Customers screw their rod eye or clevis onto this part, which closes the front of a hollow push rod. Measure from the rod's front face.

The rod is 35 outside. Behind the face it has a 31 mm counterbore, 4 deep, then an M30 x 1.5 thread down to 20, and a short relief before the 28 mm bore. Ahead, the eye has an M20 x 1.5 thread and wants at least 16 mm of engagement, with a 10 mm locknut behind it. A fitter must be able to hold the part with a spanner while tightening the eye.

In a backward overrun two things on the axis come up inside the rod: a screw head, 8.5 across, to 17 mm behind the face, and the 17 mm washer under it to 22.

The load is 5 kN in push and pull, and a 10 kg tool may hang on the thread. It sits outside the seals, in workshop air. 500 a year.

It stays bare outside the seals, so I use 303 stainless, which turns well and needs only passivating. It is turned from bar, then two flats are milled.

The tail is 20 long with an M30 x 1.5 thread. A 30.96 pilot in the rod's counterbore centres it, and the collar pulls up on the rod's face. That length would meet the screw head in an overrun, so the tail has a hole 10 across and 4 deep. It leaves 1 mm to the head and 2 to the washer.

The collar is 11 long and just under 35, the same as the rod. Flats 32 apart, over its front 7 mm, take the spanner.

The M20 stud is 30 long. With the locknut against the collar, 20 mm is left for the eye. Its relief, 17.8 across, is the weakest section: 5 kN on 249 mm² is 20 MPa, which leaves plenty for a hanging tool.

The part in OpenSCAD (millimetres):

```openscad
// Rod end.

$fn = 96;
eps = 0.01;

LEAD_IN = 0.5;
SLIP = 0.04;
DRILL_POINT = 118;
ROD_D = 35;
ROD_PLAY = 0.08;
TAIL_THREAD = 30;
TAIL_L = 20;
TAIL_PILOT_D = 31;
TAIL_PILOT_L = 4;
TAIL_ROOM_D = 10;
TAIL_ROOM_L = 4;  // takes the screw head that comes up inside the rod in a backward overrun
RELIEF_W = 3.15;
RELIEF_UNDER = 2.2;
COLLAR_L = 11;
COLLAR_FLATS = 32;
COLLAR_FLAT_L = 7;
STUD_THREAD = 20;  // M20 x 1.5, for an ISO 8139 rod eye or an ISO 8140 clevis
STUD_L = 30;

function radial(corner) = [corner[0] / 2, corner[1]];
function toward(here, other, run) = here + (other - here) * run / norm(other - here);

// Half section of a turned piece, from its outside corners (diameter, z) with z rising. A third number chamfers that corner.
module half_section(outside) {
    last = len(outside) - 1;
    ring = concat([[0, outside[0][1]]], outside, [[0, outside[last][1]]]);
    polygon([
        for (i = [0 : len(ring) - 1])
            each len(ring[i]) == 2
                ? [radial(ring[i])]
                : [for (other = [ring[i - 1], ring[i + 1]])
                      toward(radial(ring[i]), radial(other), ring[i][2])]
    ]);
}

function point_length(diameter) = diameter / 2 / tan(DRILL_POINT / 2);

// A drilled hole that goes up from z = 0, with its drill point at the end.
module blind_hole(diameter, depth) {
    rotate_extrude()
        polygon([
            [0, -eps],
            [diameter / 2, -eps],
            [diameter / 2, depth],
            [0, depth + point_length(diameter)]
        ]);
}

TAIL_PILOT = TAIL_PILOT_L - LEAD_IN;
ROD_END = [
    [TAIL_THREAD, -TAIL_L, 1],
    [TAIL_THREAD, -TAIL_PILOT - RELIEF_W],
    [TAIL_THREAD - RELIEF_UNDER, -TAIL_PILOT - RELIEF_W],
    [TAIL_THREAD - RELIEF_UNDER, -TAIL_PILOT],
    [TAIL_PILOT_D - SLIP, -TAIL_PILOT, LEAD_IN],
    [TAIL_PILOT_D - SLIP, 0],
    [ROD_D - ROD_PLAY, 0, LEAD_IN],
    [ROD_D - ROD_PLAY, COLLAR_L, LEAD_IN],
    [STUD_THREAD - RELIEF_UNDER, COLLAR_L],
    [STUD_THREAD - RELIEF_UNDER, COLLAR_L + RELIEF_W],
    [STUD_THREAD, COLLAR_L + RELIEF_W],
    [STUD_THREAD, COLLAR_L + STUD_L, 1.3]
];

difference() {
    rotate_extrude()
        half_section(ROD_END);

    for (angle = [90, 270])
        rotate([0, 0, angle])
            translate([COLLAR_FLATS / 2, -ROD_D / 2, COLLAR_L - COLLAR_FLAT_L])
                cube([COLLAR_FLATS, ROD_D, COLLAR_FLAT_L + eps]);

    translate([0, 0, -TAIL_L])
        blind_hole(TAIL_ROOM_D, TAIL_ROOM_L);
}
```
